A clear sliding door, 85.7 mm high and 2.85 to 3.15 mm thick, closes a front opening 80 mm high and needs a guide along its lower edge and the same guide turned over along its upper edge. Take the edge of the front opening, on the back face of the acrylic front wall, as datum: the guide lies against that face, ends level with the opening and has 8 mm of room backwards and 10 mm away from the opening. It is held by two 3 mm acrylic side walls whose outer faces are 100 mm apart.

The door weighs 0.3 N and must slide at a finger's touch. When it is 80 mm out, with 17 mm still guided, its free end may be knocked forwards or back with 10 N. The place is damp, and 600 guides are needed a year.

The knock decides the section. It levers the door's inner end against the guides with 10 x 80 / 17 = 47 N, or 24 N on each.

The rail is a 6 x 6 mm acrylic bar with a groove 3.4 mm wide and 3 mm deep. That leaves 0.25 mm of play for the thickest door and 0.55 mm for the thinnest. The front lip can be 1 mm because the front wall backs it. The inner lip stands free, so it is 1.6 mm thick with a 0.25 mm radius at its root. I estimate about 50 MPa there, against 70 for acrylic; this is still to be tested.

The bar is routed to size from 8 mm sheet in one set-up, so the sheet's thickness affects no size. At 100 mm long it reaches through both side walls and can be cemented into them. The groove is open at both ends.

CAD program (FreeCAD, mm):

```python
"""Rail."""

import FreeCAD as App
import Part
from FreeCAD import Vector

WIDTH = 100  # over the side walls' outer faces; the rail's length
RAIL = 6  # square, routed all round
FRONT_LIP = 1  # backed by the front wall; the inner lip stands free and is the thicker one
GROOVE_W, GROOVE_DEPTH = 3.4, 3  # for a door of extruded sheet, 2.85 to 3.15 by ISO 7823-2
ROOT_R = 0.25  # at the inner lip


def rail_section(play=0):
    """The lower rail's section, from its front bottom corner, 6 mm below the opening's edge; with play, the cut-out for it in the side walls."""
    top = RAIL + play
    floor = top - GROOVE_DEPTH
    front, back = FRONT_LIP + play, FRONT_LIP + GROOVE_W - play
    points = [
        (0, 0), (RAIL, 0), (RAIL, top), (back, top),
        (back, floor), (front, floor), (front, top), (0, top),
    ]
    return Part.Face(Part.makePolygon([Vector(x, y, 0) for x, y in points + points[:1]]))


section = rail_section()
section.translate(Vector(0, 0, -WIDTH / 2))
rail = section.extrude(Vector(0, 0, WIDTH))

root = Vector(FRONT_LIP + GROOVE_W, RAIL - GROOVE_DEPTH, 0)
root_edge = min(rail.Edges, key=lambda edge: edge.CenterOfMass.distanceToPoint(root))
rail = rail.makeFillet(ROOT_R, [root_edge])

result = rail
Part.show(result)
```
